This part holds the bearing under a vertical roasting spit. The load is 844 N straight down and 40 N sideways, turning at up to 6 rpm, with hot fat dripping around it.

Heights are from the top of the 8 mm mounting plate:
- The plate has a 36.2 mm bore on the spit's axis. Four M6 threads lie in the gearbox under the plate, on a 65 mm circle, and the plate has a 6.6 mm hole over each.
- Tapered roller bearing 20 × 42 × 15. The outer ring's lower face sits at 15 mm, narrow end of the taper down. The inner ring's lower face is level with it and mustn't rub.
- Shaft seal 42 mm outside, 7 mm high, from 32 mm up.
- A rotating hub, 50 mm across, begins at 43 mm.
- The shaft is at most 20 mm thick below the bearing.

Bearing and seal are pressed in on the bench. Build rate is 200 a year.

All its working faces are round and share one axis, so I turn it from stainless 304 bar.

A spigot of 36 mm, 4 mm long, centres it in the plate. The flange is 80 mm across and 8 mm thick, with four 6.6 mm holes through which the screws reach the gearbox and clamp the plate between.

The bearing seat is 41.95 mm, 0.05 mm tight on the outer ring, in a body of 52 mm, so the wall is 5 mm. The ring stands on a ledge 3 mm wide: 844 N on 368 mm² is 2.3 MPa. Below the ledge the bore stays 36 mm wide for another 3 mm, so the inner ring turns free. Then it narrows to 30 mm, still clear of the shaft.

The same bore takes the seal above the bearing and opens to 43 mm at the mouth to lead both in. The body ends at 40 mm, 3 mm under the hub.

The part in CadQuery (millimetres):

```python
"""Bearing housing."""

import cadquery as cq

PAD = 8
CLEAR = {3: 3.4, 4: 4.5, 5: 5.5, 6: 6.6, 8: 9, 12: 13}
FRAME_TOP = 77
HOUSING_Z = FRAME_TOP + PAD
BEARING_Z = 100
HOUSING_SCREWS = 65
CUP_SEAT = BEARING_Z - HOUSING_Z

# corners (diameter, z)
BEARING_HOUSING_PROFILE = [(30, -4), (35, -4), (36, -3.5), (36, 0), (80, 0), (80, PAD), (52, PAD), (52, 39), (50, 40), (43, 40), (41.95, 39), (41.95, CUP_SEAT),
                           (36, CUP_SEAT), (36, CUP_SEAT - 3), (30, CUP_SEAT - 3)]

screw_holes = (
    cq.Workplane("XY")
    .polarArray(HOUSING_SCREWS / 2, 45, 360, 4)
    .circle(CLEAR[6] / 2)
    .extrude(PAD)
)

piece = (
    cq.Workplane("XZ")
    .polyline([(d / 2, z) for d, z in BEARING_HOUSING_PROFILE])
    .close()
    .revolve(360, (0, 0, 0), (0, 1, 0))
    .cut(screw_holes)
)

result = piece
```
